We need the body of the arm that an operator swings up and down 800,000 times a year on a roundness tester. Inside it, a flat belt bends over an armature and turns it.

Measure forward and up from the pivot, along the arm, and leftward from its right face.
- The pivot shaft meets the right face with a 50 mm flange and a 20 mm spigot, 4 mm long. Four M4 screws come through the flange, 20 mm ahead of, above, behind and below the pivot.
- A 6 mm plate closes the left side, its inner face at 42 mm. It carries a pulley, 34 mm over its rims, at (62, 0), and idlers, 28 mm over theirs, at (96, −13), (304, −15.5) and (286 to 306, 15.5). None reaches further in than 12 mm.
- The armature crosses the arm's full width at (231, −44). Its stack measures up to 65 mm.

A hand may push 150 N at the front end. Opening may take 15 N there, drive included. Stay within 430 mm of the pivot. Copper dust, light oil. 60 a year.

The arm is lifted by hand all day, so the body is a thin shell, milled from 6061 and anodised. It holds about 0.28 l of metal: 0.76 kg, against 2.2 kg in steel.

- **Shell:** 365 x 72 x 48 mm, open on the left. Walls are 5 mm, and 6.5 mm inner corners let a 12 mm cutter reach the floor. The plate lies flush inside a 2.5 mm rim on six M4 bosses.
- **Pivot:** here the right wall grows to 12 mm, for a 20 H7 bore and the threads of four M4 screws.
- **Notch:** it runs through the full width, because the armature does. It is 172 mm long at the mouth and 35 mm deep, so the stack reaches the belt's lower run while the upper run stays covered.
- **Strength:** the notch leaves 37 mm of height. A push of 150 N, 194 mm ahead of its rear corner, makes 29 N m. The right wall alone, 5 x 37 mm, would see 26 MPa.

CAD program (build123d, mm):

```python
"""Arm housing."""

from build123d import *

UP, DOWN = (0, 0, 1), (0, 0, -1)
RIGHT = (1, 0, 0)
BACK = (0, 1, 0)
STANDING = (Align.CENTER, Align.CENTER, Align.MIN)
HANGING = (Align.CENTER, Align.CENTER, Align.MAX)
PITCH = {3: 0.5, 4: 0.7, 5: 0.8, 6: 1, 8: 1.25, 10: 1.5, 12: 1.75}
TAP_DRILL = {3: 2.5, 4: 3.3, 5: 4.2, 6: 5, 8: 6.8, 10: 8.5, 12: 10.2}
DRILL_POINT = 0.3  # length of a 118 degree point, in diameters
EDGE = 1
ARM_TAIL, ARM_NOSE, ARM_H, ARM_W = -33, 332, 72, 48
ARM_CORNER, ARM_WALL, ARM_RIM, ARM_CHAMFER = 10, 5, 2.5, 1
NOTCH = [(110, -ARM_H / 2), (282, -ARM_H / 2), (247, -1), (138, -1)]
NOTCH_FILLET = 3.5
ARM_PAD_END, ARM_PAD_T = 30, 12  # the wall is thicker under the pivot flange
ARM_PLATE_T = 6
ARM_PLATE_Z = ARM_W - ARM_PLATE_T
ARM_SCREWS = [(-24, 27), (-24, -27), (115, 27), (10, -27), (323, 27), (323, -27)]
ARM_BOSS_R, ARM_POCKET_FILLET, ARM_THREAD_L = 5, 6.5, 8
HUB_SPIGOT_D = 20
HUB_SCREWS = [(20, 0), (0, 20), (-20, 0), (0, -20)]


def at(point, axis=UP, x_dir=None):
    """The place whose z axis points along axis."""
    return Location(Plane(point, x_dir=x_dir or (BACK if abs(axis[0]) == 1 else RIGHT if axis[0] == 0 else UP), z_dir=axis))


def disc(d, z0, z1, mode=Mode.ADD):
    """A round step on the z axis."""
    with Locations((0, 0, min(z0, z1))):
        Cylinder(d / 2, abs(z1 - z0), align=STANDING, mode=mode)


def bore(points, face, d, depth):
    """Flat-bottomed or through holes in the face that looks along face."""
    with Locations(*[at(p, face) for p in points]):
        Cylinder(d / 2, depth, align=HANGING, mode=Mode.SUBTRACT)


def drill(points, face, d, depth):
    """Blind holes that end in the drill's point."""
    bore(points, face, d, depth)
    with Locations(*[at(p, face) * Pos(0, 0, -depth) for p in points]):
        Cone(0, d / 2, DRILL_POINT * d, align=HANGING, mode=Mode.SUBTRACT)


def tap(points, face, m, depth):
    """Blind tapped holes, drilled three pitches deeper than the thread."""
    bore(points, face, m, depth)
    drill(points, face, TAP_DRILL[m], depth + 3 * PITCH[m])


def arm_outline(inset):
    with BuildSketch() as outline:
        with Locations(((ARM_TAIL + ARM_NOSE) / 2, 0)):
            RectangleRounded(ARM_NOSE - ARM_TAIL - 2 * inset, ARM_H - 2 * inset, ARM_CORNER - inset)
    return outline.sketch


def arm_notch():
    with BuildSketch() as notch:
        Polygon(*NOTCH, align=None)
        fillet(notch.vertices().group_by(Axis.Y)[-1], NOTCH_FILLET)
    return notch.sketch


def arm_pocket(start):
    """The room for the belt drive ahead of start, with a boss at each screw of the plate."""
    with BuildSketch() as pocket:
        with Locations((start, 0)):
            Rectangle(ARM_NOSE - ARM_WALL - start, ARM_H - 2 * ARM_WALL, align=(Align.MIN, Align.CENTER))
        with Locations(*ARM_SCREWS):
            Circle(ARM_BOSS_R, mode=Mode.SUBTRACT)
        add(pocket.faces().sort_by(SortBy.AREA)[-1], mode=Mode.REPLACE)
        fillet(pocket.vertices().filter_by(lambda v: abs(v.Y) > ARM_H / 2 - ARM_WALL - 0.001 or not start + 0.001 < v.X < ARM_NOSE - ARM_WALL - 0.001), ARM_POCKET_FILLET)
    return pocket.sketch


with BuildPart() as housing:
    extrude(arm_outline(0), amount=ARM_W)
    chamfer(housing.edges().group_by(Axis.Z)[0], ARM_CHAMFER)
    for sketch, floor in ((arm_outline(ARM_RIM), ARM_PLATE_Z), (arm_pocket(ARM_TAIL + ARM_WALL), ARM_PAD_T), (arm_pocket(ARM_PAD_END), ARM_WALL), (arm_notch(), 0)):
        extrude(Pos(0, 0, floor) * sketch, amount=ARM_W - floor, dir=UP, mode=Mode.SUBTRACT)
    in_notch = housing.edges().filter_by(Axis.Z).filter_by_position(Axis.X, NOTCH[0][0] + EDGE, NOTCH[1][0] - EDGE)
    fillet(in_notch.filter_by(lambda e: abs(e.center().Y + ARM_H / 2 - ARM_WALL) < 0.001), EDGE)  # the notch would leave the lower wall sharp
    disc(HUB_SPIGOT_D, 0, ARM_PAD_T, Mode.SUBTRACT)  # H7
    bore([(x, y, 0) for x, y in HUB_SCREWS], DOWN, 4, ARM_PAD_T)
    tap([(x, y, ARM_PLATE_Z) for x, y in ARM_SCREWS], UP, 4, ARM_THREAD_L)

result = housing.part
```
